This is the table on which work lies in an A4 laser engraver. It screws down on a flat steel deck.

Datum: centreline and the table's front edge, y to the rear, in mm. The deck has an opening 264 wide from y 68 to 286. M4 nuts sit under the deck at x ±164, y 104 and 248, in 5.4 mm holes. Eight 5 mm holes also go through the deck, at x ±164, y 79, 129 and 154, and at x ±153, y 60; the table needs 4.5 mm holes over them. The table's face must be 2 mm above the deck, where the laser focuses.

Stamp blanks are gripped in an opening in the table, 220 wide, from y 134 to 265. Two clamp bars, 252 long, 18 wide and 20 deep, hang under its front and rear edges on M3 screws at x ±91, y 128 and 271.

Sheet must lie flat anywhere, so nothing may stand proud. Work weighs up to 3 kg. Keep within x ±200 and y 0 to 285. Heat, smoke and scraps fall on it. We need 1,500 a year.

The 2 mm between deck and focus sets the thickness, so the bed is one flat sheet of DC01 steel, laser cut, countersunk and powder coated. It is 362 mm wide over most of its 276 mm depth.

All screws are countersunk flush. An M4 head is deeper than 2 mm, so its holes are opened to 6.2 mm and the tip of the cone sinks into the nut's hole in the deck.

The strip in front of the clamp opening spans the deck's opening. Alone, 66 mm wide less 15.5 mm of slots, it would sag by up to 30 × 264³ / (48 × 206,000 × 33.7) = 1.7 mm under 3 kg. The clamp bar screwed beneath it stiffens the middle, and leaves only some 40 mm of bare sheet at each end, from screw to deck. The strip behind the opening is only 11 mm wide and spans the deck's opening too, so it needs its bar even more. With 15 N at each end, its bare sheet bends by 15 × 41³ / (3 × 206,000 × 7.3) = 0.2 mm.

Twelve slots lie ahead of the opening. The narrowest is 3.5 mm, wider than the sheet is thick, so it cuts cleanly. Two corner marks cut through the sheet help to set work straight and can't wear off.

The part in FreeCAD (millimetres):

```python
"""Bed. Its centreline is at x = 273, its front edge at y = 24 and the deck's top at z = 90."""

import FreeCAD as App
import Part
from FreeCAD import Vector

THICK = 2
MID = 273
DECK_Z = 90
BED_Z, BED_HALF, BED_Y = DECK_Z + THICK, 181, (24, 300)
OPENING, OPENING_Y = 220, (158, 289)
BED_SCREWS = [(MID + i * 164, y) for i in (-1, 1) for y in (128, 272)]
BED_HOLES = [(MID + i * u, y) for i in (-1, 1) for u, y in ((164, 103), (164, 153), (164, 178), (153, 84))]
BAR_SINK, BED_SINK = (4, 6.8), (6.2, 9)  # ISO 10642 M3 and M4 heads lie flush, so that a sheet lies flat
BAR_SCREW = 91
BAR_INSET = 6


def corners(centre, width, height):
    return [(centre[0] + i * width / 2, centre[1] + j * height / 2) for i in (-1, 1) for j in (-1, 1)]


def prism(points):
    outline = Part.makePolygon([Vector(x, y, DECK_Z) for x, y in points + points[:1]])
    return Part.Face(outline).extrude(Vector(0, 0, THICK))


def round_corners(shape, radius):
    upright = [e for e in shape.Edges if abs(e.Vertexes[0].Z - e.Vertexes[-1].Z) > THICK / 2]
    return shape.makeFillet(radius, upright)


def slot(x, y, length, width):
    r = width / 2
    a, b = x - length / 2 + r, x + length / 2 - r
    outline = Part.Wire([
        Part.LineSegment(Vector(a, y - r, DECK_Z), Vector(b, y - r, DECK_Z)).toShape(),
        Part.Arc(Vector(b, y - r, DECK_Z), Vector(b + r, y, DECK_Z), Vector(b, y + r, DECK_Z)).toShape(),
        Part.LineSegment(Vector(b, y + r, DECK_Z), Vector(a, y + r, DECK_Z)).toShape(),
        Part.Arc(Vector(a, y + r, DECK_Z), Vector(a - r, y, DECK_Z), Vector(a, y - r, DECK_Z)).toShape(),
    ])
    return Part.Face(outline).extrude(Vector(0, 0, THICK))


def hole(x, y, diameter):
    return Part.makeCylinder(diameter / 2, THICK, Vector(x, y, DECK_Z))


def countersunk(x, y, bore, across):
    sink = Part.makeCone(across / 2, bore / 2, (across - bore) / 2, Vector(x, y, BED_Z), Vector(0, 0, -1))
    return hole(x, y, bore).fuse(sink)


BAR_SCREWS = corners((MID, sum(OPENING_Y) / 2), 2 * BAR_SCREW, OPENING_Y[1] - OPENING_Y[0] + 2 * BAR_INSET)

(front, rear), left, right = BED_Y, MID - BED_HALF, MID + BED_HALF
bed = round_corners(
    prism([(left + 15, front), (right + 13, front), (right + 13, 81), (right, 81), (right, rear), (left, rear), (left, 81), (left + 15, 81)]),
    1,
)
opening = round_corners(
    Part.makeBox(OPENING, OPENING_Y[1] - OPENING_Y[0], THICK, Vector(MID - OPENING / 2, OPENING_Y[0], DECK_Z)),
    1,
)

cuts = [opening]
cuts += [slot(MID + i * 77.5, 119 + j * 15, 35, 4) for i in (-1, 0, 1) for j in (-1, 0, 1)]
cuts += [slot(MID + u, 148.5, 19, 3.5) for u in (-69, 69)]
cuts.append(slot(MID, 148.5, 35, 3.5))
cuts += [hole(x, y, 4.5) for x, y in BED_HOLES]
cuts += [
    hole(x, y, 3.4)
    for x, y in corners((MID, sum(OPENING_Y) / 2), 78, OPENING_Y[1] - OPENING_Y[0] + 2 * BAR_INSET)
]
for i in -1, 1:
    cuts.append(prism([(MID + i * u, y) for u, y in ((158, 80), (160.5, 80), (160.5, 88.5), (177, 88.5), (177, 91), (158, 91))]))
for screws, (bore, across) in (BAR_SCREWS, BAR_SINK), (BED_SCREWS, BED_SINK):
    cuts += [countersunk(x, y, bore, across) for x, y in screws]

result = bed.cut(cuts).removeSplitter()
Part.show(result)
```
